On a hand-set spindle lift, the worm's shaft leaves its gear case on one side and carries a handwheel. Design the bearing that closes that side. Distances run along the shaft from the worm's middle.

The case has a 36 mm bore from 22.1 to 50 mm, where its outer face is; the worm, 33 mm across, is put in through it. Two M5 threads sit in that face, 23 mm above and below the axis. The worm's shoulder, 21 mm across, ends at 22 mm and must be held there with 0.1 mm of play. Beyond it the shaft is 13.95 mm, with an O-ring at 36 mm that seals in a 14 mm bore. The handwheel's hub starts at 150 mm. The machine's deck lies 31 mm below the axis.

Forcing the handwheel against one of the lift's two stops pushes the worm outward with about 17 N m / 25 mm = 680 N. Grease inside, wood dust outside; 150 a year.

One turned piece serves as bearing, end stop and cover. Its spigot, 35.96 mm across, fills the case's bore and ends at 22.1 mm, which leaves the worm's shoulder its 0.1 mm. A chamfer helps it in.

The 14 mm bore runs straight for 55.9 mm, so the O-ring has an unbroken wall to seal on. A square edge at the bore's inner mouth could cut the ring on fitting: 2 mm thick on a 10.7 mm groove floor, the ring is about 14.6 mm across, 0.6 mm more than the bore. So that mouth has a smooth chamfer, 2 mm long at about 20° to the axis, which opens it to 15.5 mm and still leaves the 21 mm shoulder a face to bear on. A 26 mm neck carries the bore out to 80 mm. It shortens the free shaft before the handwheel to 70 mm; ending at the flange would leave 92 mm.

The flange is 58 mm across and 8 mm thick. That covers the two M5 heads and clears the deck by 2 mm. The screws share the worm's push, 340 N each.

Cast iron suits a greased steel shaft turned slowly by hand, so no separate liner is needed.

The part in FreeCAD (millimetres):

```python
"""Worm bush."""

import FreeCAD as App
import Part
from FreeCAD import Vector

WORM_SHAFT = 14
WORM_SHOULDER = 22
CASE_W = 100
BUSH_D, BUSH_FLANGE, BUSH_HOLES = 36, 8, 46
BUSH_MOUTH = 15.5, 2  # a smooth chamfer that leads the O-ring into the bore: diameter and length
CLEAR = {4: 4.5, 5: 5.5, 6: 6.6, 8: 9, 10: 11, 12: 13.5}
UP = Vector(0, 0, 1)


def span(size, middle=0):
    return middle - size / 2, middle + size / 2


def turned(profile):
    """A profile of (diameter, z), revolved about z."""
    points = [Vector(d / 2, 0, z) for d, z in profile]
    outline = Part.makePolygon(points + points[:1])
    return Part.Face(outline).revolve(Vector(0, 0, 0), UP, 360)


inner, face = WORM_SHOULDER + 0.1, CASE_W / 2
bush = turned([(WORM_SHAFT, inner + BUSH_MOUTH[1]), (BUSH_MOUTH[0], inner),
               (BUSH_D - 2, inner), (BUSH_D - 0.04, inner + 2), (BUSH_D - 0.04, face), (58, face), (58, face + BUSH_FLANGE),
               (26, face + BUSH_FLANGE), (26, face + 30), (WORM_SHAFT, face + 30)])
holes = [Part.makeCylinder(CLEAR[5] / 2, BUSH_FLANGE, Vector(0, y, face), UP) for y in span(BUSH_HOLES)]

result = bush.cut(holes)
Part.show(result)
```
